A turning robot hand stands on a round drum, and this part closes the drum's top and holds the motor that turns the hand.

The drum is 75 mm outside and 72 inside. Four M3 threads in its end lie 32.5 mm from the axis, at 0, 90, 180 and 270°, each up to 0.15 off its place. The motor is a standard hobby servo with a 40.4 × 20 case that hangs through. Its ears are 54.5 long over all, with four holes on 49.5 × 10, and its shaft is 10.1 mm from one end of the case. The hand may stand off the drum's axis. The servo's lead leaves the shaft end of the case below the ears, and must come up again through a stock grommet for a 10 mm hole in a 1.5 mm panel.

Stall torque is 0.8 N m; hand and load weigh about 0.34 kg. 1,000 a year.

The servo's place comes first. With its shaft on the drum's axis, the far ear would reach 27.25 + 10.1 = 37.35 mm, over a drum screw and to the very rim. So the case is centred, and the shaft stands 10.1 mm aside. The ears then end 2.4 mm short of the drum screws' heads.

Loads are small. At stall each of the four servo screws, 25.25 mm from the centre, takes 0.8 / (4 × 0.02525) = 8 N. A disc of 1.52 mm 5052-H32 carries that, and it is the thickness that the grommet grips.

It is laser-cut flat, with no bends, and anodised black. The window has 0.5 mm of play round the case, and a notch, 5 wide and 2.5 deep, at the shaft end to pass the lead. The holes over the drum's threads are 3.5 mm instead of the usual 3.2, to take up their stray. The grommet's hole is beside the case, at (−17, −21).

The part in build123d (millimetres):

```python
"""Lid."""

from build123d import *

SHEET = 1.52  # the lid's thickness
CLEAR = {2: 2.2, 2.5: 2.7, 3: 3.2}  # clearance holes
STANDARD = dict(length=40.4, width=20, ears=54.5, ear_t=2.5, holes=(49.5, 10), hole=4.4, up=10, down=26.7, axis=10.1, boss=13, boss_h=1.6, gear=10, spline=5.9, teeth=25, spline_h=3.8, screw=3, window=40.9, notch=2.5, rib=1.6)
WINDOW_PLAY, NOTCH_W = 0.5, 5  # the lead goes in by the notch
DRUM_D = 75
PORT_R = 32.5  # the lid's screws
PORT_HOLE = 3.5  # over the drum's threads, which lie up to 0.15 off their places
GROMMET_AT = (-17, -21)
GROMMET_HOLE = 10
SWIVEL_X = STANDARD["axis"] - STANDARD["length"] / 2  # the case is centred in the lid, so its shaft is not


def case_middle(servo):
    return servo["axis"] - servo["length"] / 2


def ear_holes(servo):
    along, across = servo["holes"]
    return sorted({(case_middle(servo) + i * along / 2, j * across / 2) for i in (-1, 1) for j in (-1, 1)})


PORTS = [Rot(0, 0, 90 * k) * Pos(PORT_R, 0) for k in range(4)]


def servo_cutout(servo, hole):
    """The window and the ear holes of a hobby servo."""
    with BuildSketch(mode=Mode.PRIVATE) as sketch:
        with Locations((case_middle(servo), 0)):
            RectangleRounded(servo["window"], servo["width"] + WINDOW_PLAY, 0.8)
        if servo["notch"]:
            with Locations((case_middle(servo) + servo["window"] / 2, 0)):
                RectangleRounded(2 * servo["notch"], NOTCH_W, 1)
        with Locations(*ear_holes(servo)):
            Circle(hole / 2)
    return sketch.sketch


with BuildPart() as lid:
    with BuildSketch():
        Circle(DRUM_D / 2)
        with Locations(Pos(SWIVEL_X, 0) * Rot(0, 0, 180)):
            add(servo_cutout(STANDARD, CLEAR[3]), mode=Mode.SUBTRACT)
        with Locations(*PORTS):
            Circle(PORT_HOLE / 2, mode=Mode.SUBTRACT)
        with Locations(GROMMET_AT):
            Circle(GROMMET_HOLE / 2, mode=Mode.SUBTRACT)
    extrude(amount=SHEET)

result = lid.part
```
